This part lets a microscope head of 5 kg roll in the end of its arm and tilt; distances run back from the tilt axis along the roll axis. The arm has a socket 25 across from 16 to 27, then an 18.0 bore to 80; a knob presses sideways at 34 with 1,560 N and must lock the roll against 9.8 N m with dry faces, and a 3.5 mm dog at 67, its end 7.2 off the roll axis, must keep the part in. The post's tongue, 8.0 thick over its linings and with corners 16.3 from the tilt axis, is squeezed between this part and a loose jaw by a lever whose M8 stud pulls 2,500 N and reaches 15.5 past the roll axis; a 5 mm dowel at 21 guides the jaw, whose tail ends at 25; 1,000 a year.

Locking the roll needs more than the knob's own friction, so the shank multiplies it. Only a 24 mm land at the far end, 17.94 across, touches the bore. The knob presses on a 16 mm neck 21 mm ahead of it and cocks the land, whose ends bear 1.9 and 0.9 times the force. At a friction of 0.3 that holds about 15 N m; oil would halve it.

A groove 4 wide and 14 across in the land takes the dog, so the shank can roll but not slide out.

The head is a 24 mm round with one cheek, 8 mm thick, its face 4 off the axis. The other side is cut away for the jaw. The slot runs 17 back and clears the tongue's corners, with a 1 mm radius in its root. Behind it the heel lies 0.5 below the jaw's face, so the jaw closes on the tongue alone.

The cheek gives the stud just one diameter of thread, worked at each tilt, hence 42CrMo4. It is turned, then milled.

The part in build123d (millimetres):

```python
"""Fork. The shank points up z; the tilt axis is y, with the jaw and the lever on +y."""

from build123d import *

EDGE = 0.5
FORK_D = 24
FORK_NOSE = 14
FORK_EDGE = 1.5
SLOT_W = 8
SLOT_DEPTH = 17
SLOT_ROOT = 1
FORK_BACK = 27
JAW_BACK, JAW_GAP = 25, 0.5  # the near cheek is a loose jaw, so the whole pull of the lever reaches the tongue
DOWEL_D = 5
DOWEL_AT = 21
DOWEL_FIT = 0.02
SHANK_D, SHANK_L, SHANK_PLAY, SHANK_NECK, SHANK_TAPER, LAND_L = 18, 52, 0.06, 16, 3, 24
GROOVE_D, GROOVE_W = 14, 4  # a dog screw runs in it and keeps the head in the arm, whatever the knob does
FORK_END = FORK_BACK + SHANK_L
GROOVE_AT = FORK_END - LAND_L / 2
LEVER_M = 8
UP = (Align.CENTER, Align.CENTER, Align.MIN)


def rims(part, z, d=None):
    """The edges that lie at height z; with d, only the circles of that diameter."""
    level = [e for e in part.edges() if abs(e.bounding_box().min.Z - z) < 1e-3 and abs(e.bounding_box().max.Z - z) < 1e-3]
    return [e for e in level if d is None or e.geom_type == GeomType.CIRCLE and abs(2 * e.radius - d) < 1e-3]


def ring(bore, d, t):
    with BuildPart() as p:
        Cylinder(d / 2, t, align=UP)
        Hole(bore / 2)
    return p.part


def fork_head(back):
    """The round that the fork and its jaw are cut from."""
    with BuildPart() as p:
        with Locations((0, 0, -FORK_NOSE)):
            Cylinder(FORK_D / 2, FORK_NOSE + back, align=UP)
        chamfer(rims(p, -FORK_NOSE), FORK_EDGE)
    return p.part


neck, land, land_at = SHANK_NECK / 2, (SHANK_D - SHANK_PLAY) / 2, FORK_END - LAND_L
cheek, heel, step = -SLOT_W / 2, SLOT_W / 2 - JAW_GAP, JAW_BACK + JAW_GAP
with BuildPart() as p:
    add(fork_head(FORK_BACK))
    with BuildSketch(Plane.XZ):
        Polygon((0, FORK_BACK), (neck, FORK_BACK), (neck, land_at - SHANK_TAPER), (land, land_at), (land, FORK_END), (0, FORK_END), align=None)
    revolve(axis=Axis.Z)
    chamfer(rims(p, FORK_END) + rims(p, FORK_BACK, FORK_D), EDGE)
    with Locations((0, 0, GROOVE_AT - GROOVE_W / 2)):
        add(ring(GROOVE_D, FORK_D, GROOVE_W), mode=Mode.SUBTRACT)
    with BuildSketch(Plane.YZ) as s:
        Polygon((cheek, -FORK_NOSE), (FORK_D, -FORK_NOSE), (FORK_D, step), (heel, step), (heel, SLOT_DEPTH), (cheek, SLOT_DEPTH), align=None)
        fillet([s.vertices().sort_by_distance(root)[0] for root in ((cheek, SLOT_DEPTH), (heel, step))], SLOT_ROOT)
    extrude(amount=FORK_D, both=True, mode=Mode.SUBTRACT)
    with Locations(Rot(X=-90)):
        Hole(LEVER_M / 2)
    with Locations(Pos(0, 0, DOWEL_AT) * Rot(X=-90)):
        Hole((DOWEL_D - DOWEL_FIT) / 2)

result = p.part
```
